- The fixed axle of a hand-held drum, joining the drum's two bearings to a wooden handle.
- Datum: lower face of the lower bearing; up is positive.
- Bearings: 4 mm bore, 4 mm wide, at 0 to 4 and 35 to 39 mm. Only their inner rings, 5.6 mm across, may be touched. A loose spacer tube, 4.1 mm bore, fills the space between.
- On top, a cap nut presses on the upper inner ring: tapped M3.5 x 0.6 from 40.5 to 48.5 mm, with a 4.2 mm mouth below the thread.
- Handle: brass end face at -1.5 mm with a 4.5 mm hole; wooden socket 4.4 mm wide from -2.8 to -36.8 mm.
- Loads: 100 N sideways at 23.5 mm; 150 N upward.
- Sweat, no rain.
- 20,000 a year.

The sideways load decides the material. Just above the datum the moment is 100 x 23.5 = 2,350 N·mm, and a 3.99 mm journal sees 377 MPa; the tail, a few millimetres into the wood, sees about 385 MPa. Soft stainless would bend, so it is 304 headed from cold-drawn wire, with 450 MPa yield. Heading also wastes little metal at this volume. Thread and knurl are rolled, and the journal is ground.

A collar 5.2 mm across and 1.5 mm high fills the space between bearing and handle. It bears on the inner ring alone and can't sink into the 4.5 mm hole.

The journal stops at 38.7 mm, 0.3 mm below the upper ring's face. A cone from there down to a 3.05 mm neck leads the bearings onto it. The M3.5 thread ends at 46 mm, and the bearings slide freely over it.

The tail is 4.2 mm by 32 mm, knurled for glue, and stops 3.3 mm above the socket's floor.

CAD program (FreeCAD, mm):

```python
"""Shaft. Drawn from the collar's upper face."""

import FreeCAD as App
import Part
from FreeCAD import Vector

DRUM_H = 31
EDGE = 0.3  # chamfer of the tail's end; the journal also stops this far below the upper ring's face
BEARING_PROUD = 1
SHOULDER_D = 5.2  # the collar bears on the lower inner ring alone
HUB_H = 7
COLLAR_H = 1.5
TAIL_D, TAIL_L, JOURNAL_D = 4.2, 32, 3.99  # the tail takes a rolled knurl for the glue
NUT_THREAD = 3.5
NECK_D = 3.05
NUT_GRIP, THREAD_L, LEAD_L, TIP_D = 7, 6, 0.9, 2.5  # a cone leads the bearings onto the journal
LOWER_BEARING_Z = -HUB_H - BEARING_PROUD
JOURNAL_L, SHAFT_L = DRUM_H - EDGE - LOWER_BEARING_Z, DRUM_H + NUT_GRIP - LOWER_BEARING_Z

points = [
    (0, -COLLAR_H - TAIL_L),
    (TAIL_D / 2 - EDGE, -COLLAR_H - TAIL_L),
    (TAIL_D / 2, -COLLAR_H - TAIL_L + EDGE),
    (TAIL_D / 2, -COLLAR_H),
    (SHOULDER_D / 2, -COLLAR_H),
    (SHOULDER_D / 2, 0),
    (JOURNAL_D / 2, 0),
    (JOURNAL_D / 2, JOURNAL_L),
    (NECK_D / 2, JOURNAL_L + LEAD_L),
    (NECK_D / 2, SHAFT_L - THREAD_L),
    (NUT_THREAD / 2, SHAFT_L - THREAD_L),
    (NUT_THREAD / 2, SHAFT_L - (NUT_THREAD - TIP_D) / 2),
    (TIP_D / 2, SHAFT_L),
    (0, SHAFT_L),
]
profile = Part.makePolygon([Vector(r, 0, z) for r, z in points + points[:1]])
result = Part.Face(profile).revolve(Vector(0, 0, 0), Vector(0, 0, 1), 360)

Part.show(result)
```
